One blower feeds six air jets in a row, and this part shares the air among them. The jets' pipes enter from below at 64 mm pitch, each in a rubber grommet for a 36 mm hole. From the middle of the row, the blower's mouth, 52 mm square with 3 mm foam tape round it, begins at 208 mm and points inward; the other end is closed by a welded cap. Two plates with 400 mm between them carry the part. Feed pipes pass 33 mm in front of its axis, and dosing units hang 35 mm above. It carries 210 m³/h at 35 mbar. Each jet drops 28 mbar, and the flows should agree within 5%. Twenty are needed yearly.

The jets share evenly if the air moves slowly in front of them. Box tube of 60 × 60 × 2 has a clear section of 56 × 56 mm, where 210 m³/h runs at 18.6 m/s. That is 2 mbar of dynamic pressure against 28 at the jets, or about 4% in flow, to be tested.

The same 56 mm leaves 2 mm round the blower's mouth, which squeezes the 3 mm foam by a third. Outside, 30 mm from the axis to each face clears the feed pipes by 3 mm.

A flat underside lets the grommets seal all round, which a round pipe wouldn't. The tube is 304, sawn to 425 mm: it runs 205 mm from the middle to the capped end and 220 mm to the blower, so the mouth enters by 12 mm. The six holes are drilled in a jig, in the lower wall only.

The model, in FreeCAD:

```python
"""Manifold."""

import FreeCAD as App
import Part
from FreeCAD import Vector

MANIFOLD_TUBE = (60, 2, 4)
METER_X = [64 * (k - 2.5) for k in range(6)]
MANIFOLD_X = (-205, 220)
GROMMET_HOLE = 36
Z = Vector(0, 0, 1)


def rounds(d, starts, way, length):
    """Cylinders that run from each start along way."""
    return [Part.makeCylinder(d / 2, length, Vector(*start), way) for start in starts]


def rounded_bar(side, radius, start, end):
    """A square bar along X with rounded long edges."""
    bar = Part.makeBox(end - start, side, side, Vector(start, -side / 2, -side / 2))
    long_edges = [e for e in bar.Edges if e.BoundBox.XLength > (end - start) / 2]
    return bar.makeFillet(radius, long_edges)


def box_tube(stock, start, end):
    side, wall, radius = stock
    outer = rounded_bar(side, radius, start, end)
    inner = rounded_bar(side - 2 * wall, radius - wall, start, end)
    return outer.cut(inner)


side, wall, _ = MANIFOLD_TUBE
manifold = box_tube(MANIFOLD_TUBE, *MANIFOLD_X)
manifold = manifold.cut(rounds(GROMMET_HOLE, [(x, 0, -side / 2) for x in METER_X], Z, wall))

result = manifold
Part.show(result)
```
